- Bending member of a robot wrist, swinging ±140° in a fork 69 mm wide. It carries the tool's reducer and a right-angle gear pair in grease.
- Datum: where the bend axis (y) meets the tool axis (x).
- At y +23: the bend reducer's output, spigot 44 mm, six M4 threads on a 26 mm circle. The reducer's fixed case, 62 mm across, begins at y 26.
- At y −32: a bearing journal with a 35 mm spigot, 8 mm long, and four M3 screws on a 42 mm circle.
- At x 61.5: the tool reducer, 62 mm across, spigot 46 × 2 mm, eight M3 screws on a 54 mm circle.
- Gears: two mitre gears, 24 teeth of module 1, backs 24 mm from the datum. The driven shaft runs in two 28 × 8 mm bearings, at x 25 and 51.5.
- Zero gauge for the bend axis: one 4 mm pin enters the top of the body at x 0, y −24, 8 mm deep, and the other the top of the fork at x 0, y −40.
- Bending torque 29 N m peak. 1,000 a year.

Nearly every surface here is a seat for a bearing, gear or reducer, and a casting would have to be machined on all of them anyway. So the body is milled from a block of aluminium 6061 in three set-ups. It measures 98.5 × 74 × 64 mm and leaves 2.5 mm to the fork on each side.

A 35 mm bore from the journal's side holds the driving gear and stops at a 5 mm web. The bend reducer's six screws pass through that web from inside. At about 4 kN each they hold 6 × 4 × 0.15 × 13 = 47 N m by friction, above the 29 N m peak.

One 28 mm bore from the front takes both shaft bearings, so they are in line. Behind it a 26 mm bore clears the driven gear and leaves a shoulder for the rear bearing. The nose is rounded to the reducer's 62 mm. Two M8 × 1 ports, above and below, let grease in and out.

CAD program (FreeCAD, mm):

```python
"""Wrist body."""

import math

import FreeCAD as App
import Part
from FreeCAD import Vector

CENTRE = [(0, 0)]


def polar(r, angle):
    return r * math.cos(math.radians(angle)), r * math.sin(math.radians(angle))


def ring(circle, count, start=0):
    return [polar(circle / 2, start + 360 * k / count) for k in range(count)]


PITCH = {3: 0.5, 4: 0.7, 5: 0.8, 6: 1, 8: 1.25, 10: 1.5, 12: 1.75, 16: 2}
CLEAR = {3: 3.4, 4: 4.5, 5: 5.5, 6: 6.6, 8: 9, 10: 11, 12: 13.5, 16: 18}
LEAD_IN = 0.5
PIN_RUN_OUT = 0.5
J5_OUT = 23
FLAT_UNIT_D = 62
J5_OUT_SCREWS = ring(26, 6, 30)
WRIST_R = 37
WRIST_HALF = 32
NOSE_X = 42
J6_SEAT = 61.5
J6_SPIGOT = (46, 2)
J6_CASE_SCREWS = ring(54, 8, 22.5)
TRUNNION_SCREWS = ring(42, 4, 45)
TRUNNION_D = 35
TWIST_BEARING = (12, 28, 8)
MITRE_BACK = 24
TWIST_BEARING_X = (MITRE_BACK + 1, J6_SEAT - J6_SPIGOT[1] - TWIST_BEARING[2])  # one at the mitre gear and one at the wave generator, with the shaft's collar between them
WRIST_WEB = 5
# Holes: axis, level, spots, d, depth, kind
WRIST_PORTS = [(axis, level, [(6, 0)], 8, 23, "tap through") for axis, level in (("+Z", WRIST_R), ("-Z", -WRIST_R))]  # grease inlet and outlet of the mitre gears
WRIST_HOLES = {
    "reducer room": ("+Y", WRIST_HALF, CENTRE, FLAT_UNIT_D + 2, WRIST_HALF - J5_OUT - 2, "mill"),
    "output pilot": ("+Y", J5_OUT + 2, CENTRE, 44, 2, "seat"),
    "output screws": ("+Y", J5_OUT, J5_OUT_SCREWS, CLEAR[4], WRIST_WEB, "drill"),
    "trunnion seat": ("-Y", -WRIST_HALF, CENTRE, TRUNNION_D, WRIST_HALF + J5_OUT - WRIST_WEB, "seat"),
    "trunnion screws": ("-Y", -WRIST_HALF, TRUNNION_SCREWS, 3, 9, "tap"),
    "J6 reducer pilot": ("+X", J6_SEAT, CENTRE, J6_SPIGOT[0], J6_SPIGOT[1] + 0.5, "seat"),
    "bearing seat": ("+X", J6_SEAT - J6_SPIGOT[1] - 0.5, CENTRE, TWIST_BEARING[1], J6_SEAT - J6_SPIGOT[1] - 0.5 - TWIST_BEARING_X[0], "seat"),
    "gear way": ("+X", TWIST_BEARING_X[0], CENTRE, 26, TWIST_BEARING_X[0] - 9, "mill"),
    "J6 case screws": ("+X", J6_SEAT, J6_CASE_SCREWS, 3, 9, "tap"),
}
ZERO_HOLES = {
    "Wrist body": [("+Z", WRIST_R, [(0, -24)], 4, 8, "pin")],
}
WAYS = {"+X": (1, 0, 0), "-X": (-1, 0, 0), "+Y": (0, 1, 0), "-Y": (0, -1, 0), "+Z": (0, 0, 1), "-Z": (0, 0, -1)}


def point(axis, level, spot=(0, 0)):
    k = "XYZ".index(axis[1])
    return Vector(*spot[:k], level, *spot[k:])


def drill(shape, *groups):
    for axis, level, spots, d, depth, kind in groups:
        inward = Vector(*WAYS[axis]) * -1
        for spot in spots:
            mouth = point(axis, level, spot)
            shape = shape.cut(Part.makeCylinder(d / 2, depth, mouth, inward))
            if kind == "tap":  # the tap drill goes three pitches deeper
                shape = shape.cut(Part.makeCylinder((d - PITCH[d]) / 2, depth + 3 * PITCH[d], mouth, inward))
            if kind == "pin":
                r, floor = d / 2 - 0.1, depth + PIN_RUN_OUT
                shape = shape.cut(Part.makeCylinder(r, floor, mouth, inward))
                shape = shape.cut(Part.makeCone(r, 0, 0.6 * r, mouth + inward * floor, inward))
            if kind == "seat":
                shape = shape.cut(Part.makeCone(d / 2 + LEAD_IN, d / 2, LEAD_IN, mouth, inward))
    return shape


def wrist_side():
    def at(x, z):
        return Vector(x, -WRIST_HALF, z)

    # the bend from the round back to the nose, with a radius of 30 about (20, WRIST_R)
    bend_x, bend_r = 20, 30
    slope = math.atan2(WRIST_R - WRIST_HALF, NOSE_X - bend_x)
    start_x = bend_x - bend_r * math.tan(slope / 2)
    bend = [(start_x + bend_r * math.sin(a), WRIST_R - bend_r + bend_r * math.cos(a)) for a in (0, slope / 2, slope)]
    top = [at(x, z) for x, z in bend]
    bottom = [at(x, -z) for x, z in reversed(bend)]
    nose = [top[2], at(NOSE_X, WRIST_HALF), at(J6_SEAT, WRIST_HALF), at(J6_SEAT, -WRIST_HALF), at(NOSE_X, -WRIST_HALF), bottom[0]]

    edges = [
        Part.Arc(at(0, -WRIST_R), at(-WRIST_R, 0), at(0, WRIST_R)).toShape(),
        Part.LineSegment(at(0, WRIST_R), top[0]).toShape(),
        Part.Arc(*top).toShape(),
        *[Part.LineSegment(a, b).toShape() for a, b in zip(nose, nose[1:])],
        Part.Arc(*bottom).toShape(),
        Part.LineSegment(bottom[2], at(0, -WRIST_R)).toShape(),
    ]
    return Part.Face(Part.Wire(edges))


body = wrist_side().extrude(Vector(0, 2 * WRIST_HALF, 0))

nose_start, nose_way = point("+X", NOSE_X), Vector(*WAYS["+X"])
around_nose = Part.makeCylinder(60, J6_SEAT - NOSE_X, nose_start, nose_way)
around_nose = around_nose.cut(Part.makeCylinder(FLAT_UNIT_D / 2, J6_SEAT - NOSE_X, nose_start, nose_way))
body = body.cut(around_nose)

body = drill(body, *WRIST_HOLES.values(), *WRIST_PORTS, *ZERO_HOLES["Wrist body"])

result = body.removeSplitter()
Part.show(result)
```
